We need the plate that closes the column of a serving robot and carries its dish tray. Below it stand four 20 × 20 mm posts, tapped M5, centred at (±85, ±80) from the robot's axis. Above, the body shell's flange lies on the plate, and the tray is held by six M5 screws from above on a 280 mm circle, the first at the front. Nobody can hold a nut from below once the shell is on.

With a guest leaning on the tray's edge, any one of these six places may be pressed down with 330 N. A cable connector with a 30 mm threaded body sits on the axis, locked by a nut underneath. The plate must stay within 155 mm radius to clear the shell's neck. It sits high in the robot, so weight matters. Indoor use, 200 a year.

A flat disc does all of this, so it is laser cut from 4 mm 6061-T6 aluminium with no bends. At 152 mm radius it leaves 3 mm to the neck limit and 12 mm of metal outside the screw circle.

The front screw is the worst placed, 60 mm outside the front posts and midway between them. Even if only the 50 mm of metal between a 40 mm hole and the rim carried it across to them, the stress would be 330 × 170 / 4 / (50 × 4² / 6) = 105 N/mm², well below the alloy's yield of about 275.

The six tray screws enter self-clinching M5 nuts pressed in from below, so they are tightened from above alone. The posts get plain 5.5 mm holes, and the connector a 30.4 mm hole. Four 40 mm holes surround it.

CAD program (CadQuery, mm):

```python
"""Top plate."""

import math
import cadquery as cq

CLEAR = {3: 3.4, 4: 4.5, 5: 5.5, 6: 6.6, 8: 9}  # ISO 273 medium
CLINCH = {3: (4.2, 6.3, 1.5), 4: (5.4, 7.9, 2), 5: (6.4, 8.7, 2), 6: (8.7, 11, 4), 8: (10.5, 12.7, 5.5)}  # hole, body and height of a self-clinching nut
POST_X = 85
POST_Y = 80
TOP_R = 152
TOP_T = 4
WAIST_PCD = 280
COUPLING_D = 30
SIDES = (-1, 1)


def sin(degrees):
    return math.sin(math.radians(degrees))


def cos(degrees):
    return math.cos(math.radians(degrees))


def polar(r, azimuth):
    return r * sin(azimuth), -r * cos(azimuth)


def corners(pitch, x=0, y=0):
    return [(x + i * pitch[0] / 2, y + j * pitch[1] / 2) for i in SIDES for j in SIDES]


POSTS = corners((2 * POST_X, 2 * POST_Y))
WAIST_HOLES = [polar(WAIST_PCD / 2, 60 * k) for k in range(6)]


def make_top_plate():
    return (
        cq.Workplane("XY")
        .circle(TOP_R)
        .circle(COUPLING_D / 2 + 0.2)
        .pushPoints([polar(75, azimuth) for azimuth in (0, 90, 180, 270)])
        .circle(40 / 2)
        .pushPoints(POSTS)
        .circle(CLEAR[5] / 2)
        .pushPoints(WAIST_HOLES)
        .circle(CLINCH[5][0] / 2)
        .extrude(TOP_T)
    )


result = make_top_plate()
```
